This is the foot of a ten-place test tube rack: it stands on the bench, seats the tubes and holds four uprights. Heights are from the bench, plan positions from the rack's centre.

Tubes: round-bottomed, 13 to 16 mm, up to 150 mm long and 35 g, two rows of five at 24 mm pitch, lowest points at 5 mm. Uprights: 5.5 mm PP rods at ±25 and ±59.5 mm, tips at 8 mm. Their last 13 mm taper by 0.5° a side and end in two springy prongs, with beads 5.8 mm across, 1.5 to 1.8 mm from the tip.

Uprights push in by hand, and each must hold beyond the 10.5 N at which the top plate releases it. With one row full, the rack mustn't tip at 10°. Stay within 145 x 75 mm. It is wiped with peroxide. Tools open straight, without side cores. We need 50,000 a year.

The tube seats set the heights. A bowl of 9 mm radius centres every tube size; at 8 mm deep, with its bottom at 5 mm, it puts the deck at 13 mm. A 2 mm cup below each bowl keeps the wall even and clears the bench by 3 mm.

I injection mould it in HDPE, as a hollow shell with a drafted skirt and a foot at each corner. At 66.5 mm wide it tips at about 18° with one row full.

Each upright gets a bore 13 mm deep with 0.05 mm of play a side, running up into a boss 8 mm above the deck. At its floor the beads pass a 5.41 mm lip into a 5.68 mm groove. The 45° flank should hold about 18 N, to be tested. HDPE lets so shallow a groove strip off its pin, so no side core is needed. The pin shuts off through a 2.5 mm hole, which also drains the bore.

CAD program (CadQuery, mm):

```python
"""Base."""

from math import asin, degrees, radians, tan
import cadquery as cq

WALL = 2  # decks
DRAFT, BOSS_DRAFT = 1.5, 0.5
EDGE_R, MOUTH_R = 0.8, 0.5
INSIDE_R = 0.5
MARK_DEPTH = 0.1
ROWS, COLUMNS, PITCH = 2, 5, 24
DIMPLE_R, DIMPLE_DEPTH = 9, 8
POST_SPAN_X, POST_SPAN_Y = 50, 119
POST_D = 5.5
BEAD_LAND = 0.3
BEAD_Z = 1.5
PLAY = 0.05  # a side, all along the bore
END_PLAY = 0.1  # behind the beads, so that they drop in before the post lands
STRIP = 0.05  # the groove's depth over its radius: as much as HDPE strips off a core pin
BASE_CATCH = 45  # the groove's flank, in degrees
LEAD_IN = 0.5
SOCKET_D, SOCKET_BLEND_R = 9, 0.8
BASE_W, BASE_L, BASE_R = 66.5, 124, 4
BASE_SKIRT = 1.6  # mean of the drafted wall
DECK_Z, PARTING_Z = 13, 12
FOOT_H, FOOT_SLOPE = 4.5, 35
ARCH_W, ARCH_L = 38, 96  # between the feet
BOSS_D, BOSS_Z = 9.5, 21
BULGE_D, BULGE_BLEND_R = 9.8, 2
BOSS_BORE_L, DRAIN_D = 13, 2.5
EJECTOR_D, EJECTOR_SPAN_X, EJECTOR_SPAN_Y = 6, 57, 96
POST_Z = BOSS_Z - BOSS_BORE_L
FLOOR_Z = POST_Z - WALL
PLACES = [((i - (ROWS - 1) / 2) * PITCH, (j - (COLUMNS - 1) / 2) * PITCH)
          for i in range(ROWS) for j in range(COLUMNS)]
CORNERS = [(x * POST_SPAN_X / 2, y * POST_SPAN_Y / 2) for x in (-1, 1) for y in (-1, 1)]


def end_r(z):
    """A post's radius at z from its tip: its ends taper with the draft of the bores"""
    return POST_D / 2 - (BOSS_BORE_L - z) * tan(radians(BOSS_DRAFT))


GROOVE_Z = BEAD_Z + BEAD_LAND + END_PLAY
LIP_R = end_r(GROOVE_Z) + PLAY
GROOVE_R = LIP_R * (1 + STRIP)
BASE_FLANK = (GROOVE_R - LIP_R) / tan(radians(BASE_CATCH))


def post_bore(depth, flank):
    """The room for a post's end, floor at z = 0: the groove, its flank, the drafted seat and a lead-in."""
    mouth_r = end_r(depth - LEAD_IN) + PLAY
    return (
        cq.Workplane("XZ")
        .polyline([(0, 0), (GROOVE_R, 0), (GROOVE_R, GROOVE_Z), (LIP_R, GROOVE_Z + flank),
                   (mouth_r, depth - LEAD_IN), (mouth_r + LEAD_IN, depth), (0, depth)])
        .close()
        .revolve(360, (0, 0), (0, 1))
        .faces("<Z").edges().fillet(INSIDE_R)
    )


# Rounded rectangle with a blended bulge under each boss
outline = (
    cq.Workplane()
    .rect(BASE_W, BASE_L)
    .extrude(1)
    .edges("|Z").fillet(BASE_R)
    .union(cq.Workplane().pushPoints(CORNERS).circle(BULGE_D / 2).extrude(1))
    .faces("<Z").wires().toPending()
    .offset2D(BULGE_BLEND_R)
    .offset2D(-BULGE_BLEND_R)
    .val()
)


def profile(z, inset=0):
    """The outline at height z, drawn in by the inset, ready to extrude."""
    wires = cq.Workplane(origin=(0, 0, z)).add(outline.translate(cq.Vector(0, 0, z))).toPending()
    return wires.offset2D(-inset) if inset else wires


def rims(z):
    """A test for the round edges of the cups or dimples at height z."""
    return lambda e: (e.geomType() == "CIRCLE" and e.radius() > DIMPLE_DEPTH
                      and abs(e.Center().z - z) < 0.01)


bore = post_bore(BOSS_BORE_L, BASE_FLANK).val()

# Deck and skirt, drafted both ways from the parting line
base = (
    profile(PARTING_Z).extrude(DECK_Z - PARTING_Z, taper=DRAFT)
    .union(profile(PARTING_Z).extrude(-PARTING_Z, taper=DRAFT))
    .edges(">Z").fillet(EDGE_R)
)

# Hollow underside, which leaves a socket under each boss, blended into the skirt
base = base.cut(profile(0, BASE_SKIRT).extrude(FLOOR_Z, taper=DRAFT))
sockets = cq.Workplane(origin=(0, 0, FLOOR_Z)).pushPoints(CORNERS).circle(SOCKET_D / 2).extrude(1)
hollow = (
    profile(FLOOR_Z, BASE_SKIRT + FLOOR_Z * tan(radians(DRAFT)))
    .extrude(1)
    .cut(sockets)
    .faces("<Z").wires().toPending()
    .offset2D(-SOCKET_BLEND_R)
    .offset2D(SOCKET_BLEND_R)
    .extrude(DECK_Z - WALL - FLOOR_Z, combine=False, taper=DRAFT)
    .faces(">Z").edges().fillet(INSIDE_R)
)
base = base.cut(hollow)

# Arches that leave a foot at each corner
for plane, span in (("XZ", ARCH_W), ("YZ", ARCH_L)):
    foot_w = span / 2 + FOOT_H * tan(radians(FOOT_SLOPE))
    arch = (
        cq.Workplane(plane)
        .polyline([(-foot_w, 0), (foot_w, 0), (span / 2, FOOT_H), (-span / 2, FOOT_H)])
        .close()
        .extrude(BASE_L, both=True)
    )
    base = base.cut(arch)

# Cups that keep the wall even under the dimples
centres = cq.Workplane(origin=(0, 0, DECK_Z - DIMPLE_DEPTH + DIMPLE_R)).pushPoints(PLACES)
cup_angle = -degrees(asin((DIMPLE_R - DIMPLE_DEPTH + WALL) / (DIMPLE_R + WALL)))
base = (
    base.union(centres.sphere(DIMPLE_R + WALL, angle2=cup_angle, combine=False))
    .edges().filter(rims(DECK_Z - WALL)).fillet(INSIDE_R)
)

# Dimples that centre the tubes' round ends
base = (
    base.cut(centres.sphere(DIMPLE_R, combine=False))
    .edges().filter(rims(DECK_Z)).fillet(MOUTH_R)
)

# Bosses, rounded at root and rim
bosses = (
    cq.Workplane(origin=(0, 0, PARTING_Z))
    .pushPoints(CORNERS)
    .circle(BOSS_D / 2)
    .extrude(BOSS_Z - PARTING_Z, taper=BOSS_DRAFT)
)
base = (
    base.union(bosses)
    .faces().filter(lambda f: f.Center().z > DECK_Z + 1)
    .edges().filter(lambda e: e.Center().z < DECK_Z + 1)
    .fillet(INSIDE_R)
)
base = base.edges(">Z").fillet(MOUTH_R)

# Bores for the posts, each drained through its floor
posts = cq.Workplane(origin=(0, 0, POST_Z)).pushPoints(CORNERS)
base = base.cut(posts.eachpoint(lambda loc: bore.moved(loc), True))
base = base.cut(posts.circle(DRAIN_D / 2).extrude(-WALL, combine=False, taper=DRAFT))

# Ejector marks
marks = (
    cq.Workplane(origin=(0, 0, DECK_Z))
    .rarray(EJECTOR_SPAN_X, EJECTOR_SPAN_Y, 2, 2)
    .circle(EJECTOR_D / 2)
    .extrude(-MARK_DEPTH)
)
result = base.cut(marks)
```
